Radio noise leaks through the gap between a sliding module's top and the roof of its bay, which varies from 0.6 to 1.2 mm. A conductive closure is wanted for this 62.6 mm wide seam, touching both sides with no open stretch over 15 mm, dragging less than 5 N as the module slides, and surviving repeated swaps in dry indoor air. It mounts without tools on a 1 mm steel flange that has two rows of six slots, each 5.2 mm along the row by 1.8 across; slots follow at 9.5 mm, the rows' centres are 9.4 mm apart, and the module slides square to the rows. The plant builds 30,000 modules a year, with one closure each.

The gap doubles over its range, so the contact must be a soft spring. I use a row of eleven arches in 0.05 mm stainless 301, stamped in a progressive die and tinned for contact.

Each arch stands 1.7 mm high and is pressed by 0.5 to 1.1 mm. At an estimated 0.9 N a finger and friction of 0.3, the drag is 11 × 0.9 × 0.3 = 3 N. The fingers are 4.3 mm wide at 4.75 mm pitch, so the strip spans 51.8 mm and leaves 5.4 mm at each end.

Six fingers pass through the slots and hook 1.5 mm under the flange. The five between end short and slide on the flange as they flatten. Two narrow links on the arches' slopes join all fingers, while the crowns move separately. Crowns are bent to 3.5 mm and hooks to 0.3 mm, six times the thickness.

CAD program (FreeCAD, mm):

```python
"""Top finger strip."""

from math import radians, sin, tan

import FreeCAD as App
import Part
from FreeCAD import Vector

T = 1
FINGER_PITCH = 4.75
FINGER_GAP = 0.45
TOP_FINGERS = 11
ARCH_HALF, ARCH_SLOPE, ARCH_R = 4, 30, 3.5
FINGER_T, HOOK_R = 0.05, 0.3  # the bay presses the crowns 0.5 to 1.1 down, at 0.3 to 0.9 N each
FINGER_FOOT, FINGER_TIP, LINK_FROM, LINK_TO = 3.8, 3.4, 1.9, 2.7  # from the crown: where a hooked finger stands, where a plain one ends, and the links
TOE_LAP = 1.5  # under the flange; an arch that is pressed and dragged by the bay draws its toe 1.1 out
TOE = ARCH_HALF - FINGER_FOOT + TOE_LAP


def folded(points, radii, thickness):
    """The section of a bent sheet, from the corners of its middle line."""
    outer, inner = [], []
    for a, p, b, radius in zip(points, points[1:], points[2:], radii):
        a, p, b = Vector(0, *a), Vector(0, *p), Vector(0, *b)
        back, ahead = (a - p).normalize(), (b - p).normalize()
        inward = (back + ahead).normalize()
        angle = back.getAngle(ahead) / 2
        centre = p + inward * (radius / sin(angle))
        reach = radius / tan(angle)
        spokes = [
            (p + back * reach - centre).normalize(),
            inward * -1,
            (p + ahead * reach - centre).normalize(),
        ]
        outer.append([centre + s * (radius + thickness / 2) for s in spokes])
        inner.append([centre + s * (radius - thickness / 2) for s in reversed(spokes)])

    # both toes lie flat, with the outside of the bends below them
    (y0, z0), (y1, z1) = points[0], points[-1]
    stops = (
        [[Vector(0, y0, z0 - thickness / 2)]]
        + outer
        + [[Vector(0, y1, z1 - thickness / 2)], [Vector(0, y1, z1 + thickness / 2)]]
        + inner[::-1]
        + [[Vector(0, y0, z0 + thickness / 2)]]
    )
    edges = []
    for stop, following in zip(stops, stops[1:] + stops[:1]):
        if len(stop) == 3:
            edges.append(Part.Arc(*stop).toShape())
        edges.append(Part.makeLine(stop[-1], following[0]))
    return Part.Face(Part.Wire(edges))


def arch():
    """The corners of a finger's middle line from crown to toe; z = 0 is the flange's face."""
    rise = tan(radians(ARCH_SLOPE))
    crown, under = FINGER_FOOT * rise + FINGER_T / 2, -T - FINGER_T / 2
    return [(0, crown), (ARCH_HALF, crown - ARCH_HALF * rise), (ARCH_HALF, under), (ARCH_HALF - TOE, under)]


fingers = TOP_FINGERS

half, hook, tall = arch(), HOOK_R + FINGER_T / 2, 2 * ARCH_HALF
length = fingers * FINGER_PITCH - FINGER_GAP
section = folded(
    [(-y, z) for y, z in half[:0:-1]] + half, [hook, hook, ARCH_R + FINGER_T / 2, hook, hook], FINGER_T
)
section.translate(Vector(-length / 2, 0, 0))
strip = section.extrude(Vector(length, 0, 0))

# the plain fingers land on the flange when pressed
tip_z = (FINGER_FOOT - FINGER_TIP) * tan(radians(ARCH_SLOPE))
tip_width = FINGER_PITCH + FINGER_GAP
below_tips = []
for i in range(fingers // 2):
    x = (i - (fingers // 2 - 1) / 2) * 2 * FINGER_PITCH
    below_tips.append(Part.makeBox(tip_width, 2 * tall, tall, Vector(x - tip_width / 2, -tall, tip_z - tall)))

# slits between the fingers leave two links
slits = []
for i in range(fingers - 1):
    x = (i - (fingers - 2) / 2) * FINGER_PITCH - FINGER_GAP / 2
    for y0, y1 in [(-tall, -LINK_TO), (-LINK_FROM, LINK_FROM), (LINK_TO, tall)]:
        slits.append(Part.makeBox(FINGER_GAP, y1 - y0, tall, Vector(x, y0, 0)))

result = strip.cut(below_tips).cut(slits).removeSplitter()
Part.show(result)
```
